Users of a clean bench work on this surface, spill on it and wipe it with 70% ethanol. Liquid must not reach the filter behind or the hollow side walls; it may run off at the front.

Datum: centre of the working surface; x right, y back, z up, in mm.

- Walls round it: x ±850, y ±261.8. The gap is sealed afterwards and needs 1 to 2 on each side. The front wall ends at z 0, and a sill runs on level from it to y −308.
- Three steel bearers, 90 wide and 1,690 long, at y 0 and ±188, with their tops at z −1.2.
- An M4 stud for the earth wire, not in the model, is welded on underneath at x 800, y −94, before the worktop goes in.
- A diffuser panel hangs at y 235.8 to 236.8, its lower edge at z 13.
- Load: 20 kg on 250 × 250, anywhere.
- Flush front edge, comfortable for forearms.
- 400 a year.

Spills and ethanol every day call for 304 stainless, passivated, with no paint to chip. With bearers only 98 mm apart, 1.2 mm sheet is enough to span between them, and it fits their height exactly.

The sheet is laser-cut and folded into a tray of 1,697 × 520.6 mm, which leaves a 1.5 mm sealing gap to the walls. The kerb runs the tray's full width, to x ±848.5. If it stopped at x ±845.3, where the end bends begin, its open ends would be 4.7 mm from the side walls, where the seal needs 1 to 2. The small notches at the corners, where the bends meet, are filled with sealant. All bends have a 2 mm inside radius, more than the sheet's thickness, so they do not crack and wipe clean.

- At the back a kerb rises 12 mm and runs 30 mm deep under the diffuser, 1 mm below its edge, so a spill on the surface cannot run behind. A splash or a wet cloth can still push liquid through the 1 mm slot; it then lies on top of the kerb, in front of the filter, until the diffuser is taken off and it is wiped up.
- The ends turn up 12 mm as well.
- The front has no kerb. It turns down 18 mm, which stiffens the edge. The surface meets the sill level, so spills run off over the sealed joint and the arms lie flat across it.

The model, in FreeCAD:

```python
"""Worktop. A tray with a kerb under the diffuser and upstands at its ends: spills run off at the front."""

import FreeCAD as App
import Part
from FreeCAD import Vector

WIDTH = 1800
T = 1.2
BEND_R = 2                                 # inside radius of the bends
BEND = BEND_R + T
POST_W = 50
INNER_X = WIDTH / 2 - POST_W
WORKTOP_GAP = 1.5
KERB = 12
KERB_W = 30
REVEAL_W = 402
JAMB_W = 62
WINDOW_Y = JAMB_W + REVEAL_W / 2
WORKTOP_X, WORKTOP_Y = INNER_X - WORKTOP_GAP, WINDOW_Y - T - WORKTOP_GAP


def folded(path, along):
    """Sheet that lies left of a polyline, seen against the vector along which it is extruded."""
    normal = Vector(along).normalize()
    lefts = [normal.cross(b - a).normalize() for a, b in zip(path, path[1:])]
    inner = [p + (m + n) * (T / (1 + m.dot(n))) for p, m, n in zip(path, lefts[:1] + lefts, lefts + lefts[-1:])]
    outline = Part.makePolygon(path + inner[::-1] + path[:1])
    sheet = Part.Face(outline).extrude(along)
    for n in range(1, len(path) - 1):
        hollow, ridge = (inner[n], path[n]) if lefts[n - 1].cross(lefts[n]).dot(normal) > 0 else (path[n], inner[n])
        for corner, radius in ((hollow, BEND_R), (ridge, BEND)):
            middle = corner + along * 0.5
            edge = min(sheet.Edges, key=lambda e: (e.CenterOfMass - middle).Length)
            sheet = sheet.makeFillet(radius, [edge])
    return sheet


x, y = WORKTOP_X, WORKTOP_Y
kerb = folded(      # as wide as the ends, to keep the sealing gap; it stops above its lower bend
    [Vector(-x, py, pz) for py, pz in
     [(y, -6), (y, KERB), (y - KERB_W, KERB), (y - KERB_W, BEND_R)]],
    Vector(2 * x, 0, 0))
tray = folded(      # laps the kerb's riser, to make one sheet with it
    [Vector(BEND - x, py, pz) for py, pz in
     [(y - KERB_W, KERB / 2), (y - KERB_W, 0), (-y, 0), (-y, -18)]],
    Vector(2 * (x - BEND), 0, 0))
ends = folded(
    [Vector(px, y - KERB_W - BEND, pz) for px, pz in [(-x, KERB), (-x, -T), (x, -T), (x, KERB)]],
    Vector(0, KERB_W + 2 * (BEND - y), 0))

result = tray.fuse(kerb).fuse(ends).removeSplitter()
Part.show(result)
```
